An operator tightens this by hand, then with a hook spanner, to grip a film core on a spindle inside a vacuum chamber.

Datum is the front face of a stack of sleeves and rubber rings on the spindle; that end sleeve is 75.5 mm outside and 56.1 mm in the bore, with 0.5 mm chamfers on its edges. An M35 × 1.5 thread, in 17-4PH stainless, projects 38 mm forward from there to a retaining washer. The part presses the stack rearward with 3 kN at 25 N m, and must be able to back off 3 mm.

Cores of 76.2 mm bore slide over it at every roll change and must not catch. No oil or plating is allowed in the vacuum. 40 a year.

Stainless on stainless would gall on a dry thread, so the nut is aluminium bronze CuAl10, left bare and cleaned for vacuum.

The core sets the outside: 75 mm passes a 76.2 mm bore with 0.6 mm all round. A 4 mm chamfer at the front leads the core on. A core that rests on the nut must also pass on to the sleeve behind it, whose chamfer starts at 74.5 mm. From a 74 mm nut it would meet a square step of 0.25 mm and catch; from 75 mm it lands on the chamfer. The length is the 38 mm thread less 3 mm of slackening, so 35 mm, with 23 turns engaged.

Six flutes, cut 7.5 mm deep, give fingers and spanner a hold without anything standing proud. They stop 8 mm short of the rear face, which therefore stays a full ring. It presses the sleeve at about 3,000 / 1,800 = 1.7 MPa.

The nut is turned, threaded and parted off; the flutes are milled afterwards. All edges of the flutes are then broken by 0.5 mm by hand, before the nut is cleaned, so that they neither cut fingers nor shave the cores. The program leaves this break out of the solid and gives it as a note.

The part in CadQuery (millimetres):

```python
"""Chuck nut."""

import cadquery as cq

NOSE_THREAD = 35
CHUCK_NUT_L = 35
CHUCK_NUT_D = 75  # a core that rests on it lands on the sleeve's chamfer
FLUTE_Z = 8

nut = (
    cq.Workplane("XY")
    .circle(CHUCK_NUT_D / 2)
    .extrude(CHUCK_NUT_L)
    .faces(">Z")
    .edges()
    .chamfer(4)  # leads the core on
    .faces(">Z")
    .workplane(origin=(0, 0, CHUCK_NUT_L))
    .hole(NOSE_THREAD)
)

# flutes for fingers and hook spanner; all their edges are to be broken 0.5 by hand after milling
flutes = (
    cq.Workplane("XY", origin=(0, 0, FLUTE_Z))
    .polarArray(80 / 2, 30, 360, 6)
    .circle(20 / 2)
    .extrude(CHUCK_NUT_L - FLUTE_Z)
)

result = nut.cut(flutes)
```
